- Bridge over a mower's cutter motor. It carries the cutting-height dial and closes the tops of two guide rods.
- Datum: cutter axis; z = 0 on four support bosses at (±44, ±38); mm. The bosses have 3.4 pilot holes.
- Toothed dial: turns on a 19.05 journal on the axis. Its underside runs at z = 70, with teeth to radius 41. A lug to radius 47, 10 degrees wide, points to −y at mid-setting and must stop after 140 degrees each way.
- Cam below the dial: radius 34, up to z = 63.5.
- Rods: 8 diameter at (±56, 0), tops at z = 71. Springs round them, 14.8 outside, push up from below.
- Pawl: 14 wide, 3.8 thick, slot 5.6 wide; slides along y at z = 70, its rear at y = 55. Behind it is a spring, 6.5 across and 11 long. A 2.9 x 9.5 tapping screw through the slot, with a 7 mm washer under its head, keeps the pawl down.
- Lid: inner walls at x = ±70, roof at z = 78.
- 150 N hand push on the dial; damp air.
- 60,000 a year.

Everything here depends on holding rods, dial and pawl in line, so one stiff moulding in PA6-GF30 does it all. Only 6.5 mm lies between cam and dial. A 3 mm plate with its top at z = 70 leaves 3.5 mm over the cam.

Four hollow legs reach down to the bosses. Their screws go down inside and bear on a 3 mm floor. Near the foot a leg has about 88 mm², so 150 N over four gives 0.4 MPa. The plate is loaded harder: with the whole push in its middle, 75 N × 44 mm on a section of about 85 x 3 mm gives 26 MPa, which PA6-GF30 carries.

The rods end 1 mm above the plate, so small caps close over them. One hole is round, 8.1 mm; the other is 0.6 mm longer across, for scatter in the rods' spacing.

On top, two ribs guide the pawl and a boss stands in its slot. A rear rib with a stub holds the spring, and a window under it gives the coil room. Two blocks at radius 42 to 48 stop the lug. All of it draws up or down, so a two-plate mould is enough.

The model, in CadQuery:

```python
"""Height unit cover. The origin is on the cutter axis, 118 mm below the tops of the support bosses: z = 118 here is the brief's z = 0."""

import math
import cadquery as cq

WALL = 3
FRONT_FLOOR = 76
BIG_SCREW, SMALL_SCREW = 4.2, 2.9
PILOT = {BIG_SCREW: 3.4, SMALL_SCREW: 2.3}
CLEAR = {BIG_SCREW: 4.8, SMALL_SCREW: 3.4}
BOSS = {BIG_SCREW: 8.6, SMALL_SCREW: 6.2}
GUIDE_X = 56
GUIDE_D = 8
GUIDE_SLOT = 0.6
GUIDE_ROD_L = 110
UNIT_Z, UNIT_LEGS, UNIT_FOOT = 185, [(44, -38), (44, 38)], 118
TEETH_R = 41
JOURNAL_D = 19
PAWL_BOSS, PAWL_END, PAWL_WALL = 48.5, 55, 66


def polar(radius, angle):
    return radius * math.cos(math.radians(angle)), radius * math.sin(math.radians(angle))


def both(half):
    """A whole outline, anticlockwise, from its half at +x that runs toward +y."""
    return [*half, *((-x, y) for x, y in half[::-1])]


def level(z):
    return cq.Workplane("XY", origin=(0, 0, z))


top, rod_top = UNIT_Z + WALL, FRONT_FLOOR + WALL + GUIDE_ROD_L + 0.4

points = both([(26, -51), (50, -47), (66, -12), (66, 12), (52, 48), (13, PAWL_WALL + 3)])
plate = (
    cq.Sketch()
    .face(cq.Wire.makePolygon([cq.Vector(x, y, 0) for x, y in points], close=True))
    .vertices("not >Y")
    .fillet(8)
    .reset()
    .vertices(">Y")
    .fillet(3)
    .reset()
)
cover = level(UNIT_Z).placeSketch(plate).extrude(WALL, taper=1)

# hollow legs with a screw hole in each foot
legs = both(UNIT_LEGS)
cover = (
    cover.union(level(UNIT_Z + 1).pushPoints(legs).circle(16.6 / 2).extrude(UNIT_FOOT - UNIT_Z - 1, taper=1))
    .cut(level(top).pushPoints(legs).circle(12 / 2).extrude(UNIT_FOOT + WALL - top, taper=1))
    .cut(level(UNIT_FOOT - 1).pushPoints(legs).circle(CLEAR[BIG_SCREW] / 2).extrude(5))
)

cover = cover.cut(level(UNIT_Z - 1).circle((JOURNAL_D + 0.2) / 2).extrude(WALL + 2))

# these caps shut the guide rods in
guide_slot = cq.Sketch().rect(GUIDE_D + 0.1 + GUIDE_SLOT, GUIDE_D + 0.12).vertices().fillet(GUIDE_D / 2).reset()
cover = (
    cover.union(
        level(top - 1).pushPoints([(-GUIDE_X, 0), (GUIDE_X, 0)]).circle(13 / 2).extrude(rod_top + 3 - top, taper=1)
    )
    .cut(level(UNIT_Z).center(GUIDE_X, 0).circle((GUIDE_D + 0.1) / 2).extrude(rod_top - UNIT_Z))
    .cut(level(UNIT_Z).center(-GUIDE_X, 0).placeSketch(guide_slot).extrude(rod_top - UNIT_Z))
)

# guide, boss and spring seat of the pawl, and the two ends of the knob's turn
rib_start, rib_end = TEETH_R + 2, PAWL_WALL + 2
rib_y = (rib_start + rib_end) / 2
cover = (
    cover.union(
        level(top - 1).pushPoints([(-8.4, rib_y), (8.4, rib_y)]).rect(2.4, rib_end - rib_start).extrude(5, taper=0.5)
    )
    .union(level(top - 1).center(0, PAWL_WALL + 1.2).rect(18, 2.4).extrude(6, taper=0.5))
    .cut(
        level(UNIT_Z - 1)
        .center(0, (PAWL_END - 1 + PAWL_WALL) / 2)
        .rect(7.2, PAWL_WALL - PAWL_END + 1)
        .extrude(WALL + 2)
    )
    .union(level(top + 0.1).center(0, PAWL_WALL - 1).rect(3.4, 4).extrude(3.6))
    .union(level(top - 1).center(0, PAWL_BOSS).circle(5.4 / 2).extrude(5))
    .union(level(UNIT_Z - 3).center(0, PAWL_BOSS).circle(BOSS[SMALL_SCREW] / 2).extrude(4))
    .cut(level(UNIT_Z - 4).center(0, PAWL_BOSS).circle(PILOT[SMALL_SCREW] / 2).extrude(WALL + 9))
)

stop = (
    level(top - 1)
    .polyline([polar(r, 90 - a) for r, a in ((42, 35), (48, 35), (48, 29), (42, 29))])
    .close()
    .extrude(5, taper=1)
)
cover = cover.union(stop).union(stop.mirror("YZ"))

result = cover
```
